This housing, 50 a year, hangs under a ceiling robot's carriage round its winch; scissor links run outside it, 204 mm apart. From the floor's underside centre (x across, y along, z up, mm): a bracket laps both ends, 234 apart, with M4 screws at x 0, ±64, z 64. At z 63, side walls take 7 mm pivots at y 108 and 7 mm sliders travelling y −95 to 18. The sliders' 225 N goes into separate rails on M3 studs at y −109 and 27, z 56. Straps 25 wide drop at x ±51, y 41, through guides screwed at x ±39 and ±63, y 27. A board stands on 54 x 102 centres about (−50, −30). Limit switches are screwed on under the floor at x 80, y 34 and 47, and on the right wall at y 12, z 34 and 47; the first one's lead comes in through the floor at x 80, y 2. Two 10 mm stop posts come up against the floor at x ±78, y 62, and the right one trips that switch first. The front, at −y, takes a GX16 socket (x −60) and a 22 x 19.2 rocker (x 43), z 42; a plugged camera lead leaves the rear at x −84, z 48.

The sliders run in their own rails, so the walls are loaded only at pivots, studs and screws, where no long strip of sheet has to bend, and 1.5 mm DC01 will do. I laser-cut one blank and fold up four walls 71 mm high, open toward the carriage so that the winch drops in. At 192 mm wide it leaves 6 mm to the links on each side. The corners stay unwelded with a 0.5 mm gap.

Each side wall has a 7.3 mm pivot hole and a slot about 130 x 8 mm. The slot is 0.35 mm larger all round than the slider's way in the rail, so the thin sheet never bears. The floor has two 32 x 36 mm windows for the straps and their guides. Both switches get slotted holes with 3 mm of adjustment, to set the sensing gap and the lowest point. The camera lead's hole is open to the rim by a 4.5 mm slot, so the lead is laid in with its plugs on. Clinch nuts in the end walls take the bracket screws, since 1.5 mm is too thin to tap for M4.

The model, in FreeCAD:

```python
"""Lift box, with its floor's underside on z = 0. The heights among the constants are the carriage's, where that underside lies at BOX_LOW."""

import math
import FreeCAD as App
import Part
from FreeCAD import Vector

SIDES = (-1, 1)
CLEAR = {2: 2.4, 3: 3.4, 4: 4.5, 5: 5.5, 6: 6.6}  # clearance holes, ISO 273 medium
CLINCH = {3: (4.2, 6.3, 1.5), 4: (5.4, 7.9, 2), 6: (8.7, 11, 4)}  # self-clinching nuts: shank, body, height
DRIVE_BOARD_HOLES = (54, 102)
BOX_W, BOX_L, BOX_TOP, BOX_LOW, BOX_T = 192, 234, -149, -220, 1.5
CORNER_GAP = 0.5  # between a side wall and an end wall
BRACKET_SCREWS = (-64, 0, 64)
BRACKET_SCREW_Z = -156
SOCKET_AT, ROCKER_AT, ROCKER_CUT = (-60, -178), (43, -178), (22, 19.2)  # GX16 socket; rocker cut-out 19.2 x 22
LEAD_EXIT = (-84, -172)
LEAD_SLOT = 4.5
STRAP_X = 51
STRAP_HOLE = (32, 36)
STRAP_HOLE_Y = 51
SHORT_ARM = 103
SHORT_TURN = 6
TILT_SPREAD = 58
FIXED_Y, TOP_PIN_Z, SLIDE_FRONT, SLIDE_D, SLIDE_PLAY = 108, -157, -108, 7, 0.3
SLIDE_STUD_Y = (-109, 27)
SLIDE_STUD_DROP = 7
WALL_SLOT_GAP = 0.35  # the wall's slot stands clear of the rail's all round, so the sheet never bears


def slider_y(tilt):
    return FIXED_Y - 2 * SHORT_ARM * math.cos(math.radians(tilt + SHORT_TURN))


STRAP_GUIDE_SCREW = (12, 27)
POST_AT = (78, 62)
POST_D = 10
SWITCH_SCREWS = (8, 21)
SWITCH_GAP = 2
SWITCH_SETTING = 3
TARGET_D = 12
TOP_SWITCH = (80, POST_AT[1] - POST_D / 2 - SWITCH_GAP)
LOW_SWITCH = (12, TOP_PIN_Z - TARGET_D / 2 - SWITCH_GAP)  # trips about 90 above the lower stop, and stays tripped down to it
LIFT_BOARD_AT = (-50, -30)  # it lifts out past the slide rail
X = Vector(1, 0, 0)
Y = Vector(0, 1, 0)
Z = Vector(0, 0, 1)


def corners(size):
    return [(i * size[0] / 2, j * size[1] / 2) for i in SIDES for j in SIDES]


def outline(points):
    """A flat face through these points; three points in a tuple are an arc."""
    edges = []
    last = points[-1]
    for point in points:
        if isinstance(point, tuple):
            start, middle, end = point
        else:
            start = end = point
        before = last[2] if isinstance(last, tuple) else last
        if before.distanceToPoint(start) > 1e-6:
            edges.append(Part.LineSegment(before, start).toShape())
        if isinstance(point, tuple):
            edges.append(Part.Arc(start, middle, end).toShape())
        last = point
    return Part.Face(Part.Wire(edges))


def channel(width, height, thick):
    """The section of a folded channel, across x: its back on z = 0, legs up, inside radius one thickness."""
    half, bend = width / 2, 2 * thick
    flat = half - bend
    outer = bend * math.sqrt(0.5)
    inner = thick * math.sqrt(0.5)
    return outline([
        (Vector(flat, 0, 0), Vector(flat + outer, 0, bend - outer), Vector(half, 0, bend)),
        Vector(half, 0, height),
        Vector(half - thick, 0, height),
        (Vector(half - thick, 0, bend), Vector(flat + inner, 0, bend - inner), Vector(flat, 0, thick)),
        (Vector(-flat, 0, thick), Vector(-flat - inner, 0, bend - inner), Vector(thick - half, 0, bend)),
        Vector(thick - half, 0, height),
        Vector(-half, 0, height),
        (Vector(-half, 0, bend), Vector(-flat - outer, 0, bend - outer), Vector(-flat, 0, 0)),
    ])


def slot(start, end, width, way):
    """A slot between these end centres, cut along way."""
    along = (end - start).normalize()
    side = along.cross(way).normalize() * (width / 2)
    tip = along * (width / 2)
    return outline([
        (end + side, end + tip, end - side),
        (start - side, start - tip, start + side),
    ]).extrude(way)


def board_holes(at, pattern):
    return [(at[0] + x, at[1] + y) for x, y in corners(pattern)]


def slider_slot(gap=0.0):
    """The slider's way in its rail, so much larger all round; the rear end of the rail's slot, not of the wall's, is the lift's lower stop."""
    rear = slider_y(TILT_SPREAD) + SLIDE_D / 2
    width = SLIDE_D + SLIDE_PLAY + 2 * gap
    return slot(Vector(-BOX_W, SLIDE_FRONT - gap + width / 2, 0), Vector(-BOX_W, rear + gap - width / 2, 0), width, X * (2 * BOX_W))


SLIDE_STUDS = [(y, -SLIDE_STUD_DROP) for y in SLIDE_STUD_Y]


def folded_pan(height, pin, lead):
    """Four walls folded up from a floor on z = 0; the side walls have the scissors' fixed pivot and slot, pin high, and the rear one the camera lead's hole, lead high."""
    bend = 2 * BOX_T
    length, width = BOX_L - 2 * bend, BOX_W - 2 * bend
    sides = channel(BOX_W, height, BOX_T).translated(Vector(0, -length / 2, 0)).extrude(Y * length)
    ends = channel(BOX_L, height, BOX_T).rotated(Vector(0, 0, 0), Z, 90).translated(Vector(-width / 2, 0, 0)).extrude(X * width)
    walls = []
    low = bend + BOX_T
    for side in SIDES:
        # the end walls close the corners
        walls.append(Part.makeBox(BOX_W, BOX_T, height - low, Vector(-BOX_W / 2, side * (BOX_L - BOX_T) / 2 - BOX_T / 2, low)))
        side_l = BOX_L - 2 * (BOX_T + CORNER_GAP)
        walls.append(Part.makeBox(BOX_T, side_l, height - low, Vector(side * (BOX_W - BOX_T) / 2 - BOX_T / 2, -side_l / 2, low)))
    pan = sides.fuse(ends).removeSplitter().multiFuse(walls).removeSplitter()

    cuts = [
        Part.makeCylinder((SLIDE_D + SLIDE_PLAY) / 2, 2 * BOX_W, Vector(-BOX_W, FIXED_Y, pin), X),
        slider_slot(WALL_SLOT_GAP).translated(Vector(0, 0, pin)),
    ]
    for y, z in SLIDE_STUDS:
        cuts.append(Part.makeCylinder(3 / 2, 2 * BOX_W, Vector(-BOX_W, y, pin + z), X))  # flush M3 studs

    x, rear, half = LEAD_EXIT[0], BOX_L / 2, LEAD_SLOT / 2
    neck = lead + math.sqrt(4**2 - half**2)
    cuts.append(outline([
        (Vector(x + half, rear, neck), Vector(x, rear, lead - 4), Vector(x - half, rear, neck)),
        Vector(x - half, rear, lead + height),
        Vector(x + half, rear, lead + height),
    ]).extrude(Y * -BOX_T))
    return pan.cut(cuts)


LIFT_POSTS = board_holes(LIFT_BOARD_AT, DRIVE_BOARD_HOLES)
TOP_SWITCH_HOLES = [(TOP_SWITCH[0], TOP_SWITCH[1] - back) for back in SWITCH_SCREWS]
LOW_SWITCH_HOLES = [(LOW_SWITCH[0], LOW_SWITCH[1] - back) for back in SWITCH_SCREWS]
SWITCH_LEAD = (TOP_SWITCH[0], 2)
STRAP_GUIDE_HOLES = [(i * STRAP_X + j * STRAP_GUIDE_SCREW[0], STRAP_GUIDE_SCREW[1]) for i in SIDES for j in SIDES]

box = folded_pan(BOX_TOP - BOX_LOW, TOP_PIN_Z - BOX_LOW, LEAD_EXIT[1] - BOX_LOW)

cuts = []
for side in SIDES:
    hole = Part.makeBox(STRAP_HOLE[0], STRAP_HOLE[1], BOX_T, Vector(side * STRAP_X - STRAP_HOLE[0] / 2, STRAP_HOLE_Y - STRAP_HOLE[1] / 2, 0))
    cuts.append(hole.makeFillet(1, [e for e in hole.Edges if abs(e.Length - BOX_T) < 1e-6]))
for x, y in STRAP_GUIDE_HOLES:
    cuts.append(Part.makeCylinder(CLEAR[3] / 2, BOX_T, Vector(x, y, 0)))
for x, y in LIFT_POSTS:
    cuts.append(Part.makeCylinder(CLINCH[3][0] / 2, BOX_T, Vector(x, y, 0)))
for x, y in TOP_SWITCH_HOLES:
    # sets the gap to the post
    cuts.append(slot(Vector(x, y - SWITCH_SETTING / 2, 0), Vector(x, y + SWITCH_SETTING / 2, 0), CLEAR[3], Z * BOX_T))
cuts.append(Part.makeCylinder(4, BOX_T, Vector(SWITCH_LEAD[0], SWITCH_LEAD[1], 0)))

for x in BRACKET_SCREWS:
    cuts.append(Part.makeCylinder(CLINCH[4][0] / 2, 2 * BOX_L, Vector(x, -BOX_L, BRACKET_SCREW_Z - BOX_LOW), Y))

cuts.append(Part.makeCylinder(16.2 / 2, BOX_T, Vector(SOCKET_AT[0], -BOX_L / 2, SOCKET_AT[1] - BOX_LOW), Y))
cuts.append(Part.makeBox(ROCKER_CUT[0], BOX_T, ROCKER_CUT[1], Vector(ROCKER_AT[0] - ROCKER_CUT[0] / 2, -BOX_L / 2, ROCKER_AT[1] - BOX_LOW - ROCKER_CUT[1] / 2)))

for y, z in LOW_SWITCH_HOLES:
    # sets the lowest point
    cuts.append(slot(Vector(BOX_W / 2, y - SWITCH_SETTING / 2, z - BOX_LOW), Vector(BOX_W / 2, y + SWITCH_SETTING / 2, z - BOX_LOW), CLEAR[3], X * -BOX_T))

result = box.cut(cuts).removeSplitter()
Part.show(result)
```
